Four hoses feed a square water chamber at the tail of a firefighting robot. This is the chamber's rear wall, the side that bolts to the robot. The datum is its face toward the hull.

- The hull's 6 mm wall lies on that face, with four 13.5 mm holes at ±113 mm from the centre both ways, for M12 × 25 bolts.
- A DN150 PN16 flange pulls on it from inside the hull with eight M20 bolts on a 240 mm circle, the first at 22.5°. They reach 24 mm past the datum.
- A sealing ring of 212 mm outside diameter is welded to the datum face.
- The chamber's side walls, 278 mm square outside and 8 mm thick, join the other face.
- Water: 8,000 L/min at 10 bar, through a 150 mm bore.
- The recess is 320 mm wide. 24 a year.

The bolts decide the thickness. The M20 circle lies inside the chamber's walls, so any hole right through would leak. The plate is therefore 40 mm thick, with threads in blind holes: M20 holes 32 mm deep, which leaves 8 mm of steel to the water, and M12 holes 26 mm deep. The M20 bolts engage 24 mm, 1.2 times their diameter.

Pressure over the 212 mm ring pushes the joint apart with 1 MPa × 35,300 mm² = 35 kN, or 4.4 kN per M20 bolt.

The material is stainless 316, for standing water and for welding to the chamber. The plate is plasma-cut, 280 mm square with 50 mm corners, so it reaches 1 mm past the side walls and fits the recess with 20 mm to spare each side. The 150 mm bore matches the pipe. At 24 a year a cut plate needs no casting pattern.

CAD program (build123d, mm):

```python
"""Manifold back."""

import math
from build123d import *

X, Y, Z = Vector(1, 0, 0), Vector(0, 1, 0), Vector(0, 0, 1)
PIPE_D = 159
PIPE_WALL = 4.5
FLANGE_PCD = 240
MANIFOLD_BOLTS = [(a * 113, b * 113) for a in (1, -1) for b in (1, -1)]
MANIFOLD = 280
MANIFOLD_R = 50
MANIFOLD_BACK = 40


def place(origin=(0, 0, 0), up=Z, ahead=None):
    """A location with its z along up and its x toward ahead."""
    up = Vector(up).normalized()
    ahead = Vector(ahead) if ahead else X if abs(up.X) < 0.9 else Y
    return Plane(Vector(origin), ahead - up * ahead.dot(up), up).location


def polar(r, angle, z=0):
    return Vector(r * math.cos(math.radians(angle)), r * math.sin(math.radians(angle)), z)


def ring_of(pcd, count, z=0, first=0):
    return [polar(pcd / 2, first + k * 360 / count, z) for k in range(count)]


def neighbours(points):
    return zip(points[-1:] + points[:-1], points, points[1:] + points[:1])


def outline(corners, plane=Plane.XY, radius=0):
    """A flat face through the corners (u, v) or (u, v, radius)."""
    corners, edges, ends = list(corners), [], []
    if facing([Vector(corner[:2]) for corner in corners]).Z < 0:
        corners.reverse()
    for before, here, after in neighbours(corners):
        p, r = Vector(here[:2]), here[2] if len(here) > 2 else radius
        a, b = (Vector(before[:2]) - p).normalized(), (Vector(after[:2]) - p).normalized()
        half = math.radians(a.get_angle(b)) / 2
        ends.append((p + a * r / math.tan(half), p + b * r / math.tan(half)))
        if r:
            edges.append(Edge.make_three_point_arc(ends[-1][0], p + (a + b).normalized() * (r / math.sin(half) - r), ends[-1][1]))
    edges += [Edge.make_line(a[1], b[0]) for _, a, b in neighbours(ends) if (a[1] - b[0]).length > 1e-6]
    return plane * Face(Wire.combine(edges)[0])


def rectangle(u0, v0, u1, v1, plane=Plane.XY, radius=0):
    return outline([(u0, v0), (u1, v0), (u1, v1), (u0, v1)], plane, radius)


def centred(width, height, plane=Plane.XY, radius=0, at=(0, 0)):
    return rectangle(at[0] - width / 2, at[1] - height / 2, at[0] + width / 2, at[1] + height / 2, plane, radius)


def rounds(d, spots, out, length, mode=Mode.ADD):
    """Cylinders that stand on the spots and rise along out."""
    with Locations(*[place(spot, out) for spot in spots]):
        Cylinder(d / 2, length, align=(Align.CENTER, Align.CENTER, Align.MIN), mode=mode)


def holes(d, spots, out, depth):
    """Holes with their mouths at the spots, in a face that looks along out."""
    rounds(d, spots, -out, depth, Mode.SUBTRACT)


def facing(points):
    return sum((a.cross(b) for _, a, b in neighbours(points)), Vector()).normalized()


PIPE_BORE = PIPE_D - 2 * PIPE_WALL

with BuildPart() as plate:
    extrude(centred(MANIFOLD, MANIFOLD, radius=MANIFOLD_R), MANIFOLD_BACK)
    holes(PIPE_BORE, [(0, 0, 0)], -Z, MANIFOLD_BACK)
    holes(20, ring_of(FLANGE_PCD, 8, first=22.5), -Z, 32)
    holes(12, [(*p, 0) for p in MANIFOLD_BOLTS], -Z, 26)

result = plate.part
```
